Where the tank's sump passes down through the top plate of a spraying drone's frame, run-off and rinse water must be kept from the electronics beside it. The sump measures 154 mm fore and aft by 180 mm across, with 26 mm corners and a 3 mm blend into the tank's flat floor; the plate's opening is 158 x 184 mm with 28 mm corners on the same centre, and floor and plate stand 3.5 mm apart once the tank is screwed down. Another seal begins 94 mm ahead of that centre, the tank comes off for service, and 300 aircraft are built a year.

A soft frame that the tank squeezes as it is screwed down needs no fastener of its own and lets the tank lift off. I die cut it from 5 mm closed-cell foam sheet, since open cells would soak up the rinse water and pass it on. An adhesive back sticks it to the plate, so that it keeps its place while the tank is off. The 3.5 mm gap squeezes it by 30 %, enough to follow a moulded floor that is not quite flat.

The inside measures 162 x 188 mm. That sets it 2 mm back from the plate's edge, so the foam has metal under its whole width, and 1 mm outside the blend, so it stays off the curve.

The band is 10 mm wide and ends 91 mm ahead of the centre, 3 mm short of the next seal. Its corners are rounded to 20 mm inside and 30 mm outside.

CAD program (CadQuery, mm):

```python
"""Sump seal."""

import cadquery as cq

SUMP_X = 94
SUMP_LENGTH = 154
SUMP_WIDTH = 180
BAYS = {"rear": (-124, 186, 160), "front": (232, 68, 84)}  # openings in the upper plate: x, length, width
BAY_R, SEAL_W, SEAL_T = 20, 10, 5
SUMP_PLAY = 2
SEALS = {**BAYS, "sump": (SUMP_X, SUMP_LENGTH + 4 * SUMP_PLAY, SUMP_WIDTH + 4 * SUMP_PLAY)}
bay = "sump"

length, width = SEALS[bay][1:]
opening = cq.Workplane("XY").rect(length, width).extrude(SEAL_T).edges("|Z").fillet(BAY_R)
seal = (
    cq.Workplane("XY")
    .rect(length + 2 * SEAL_W, width + 2 * SEAL_W)
    .extrude(SEAL_T)
    .edges("|Z")
    .fillet(BAY_R + SEAL_W)
    .cut(opening)
)

result = seal
```
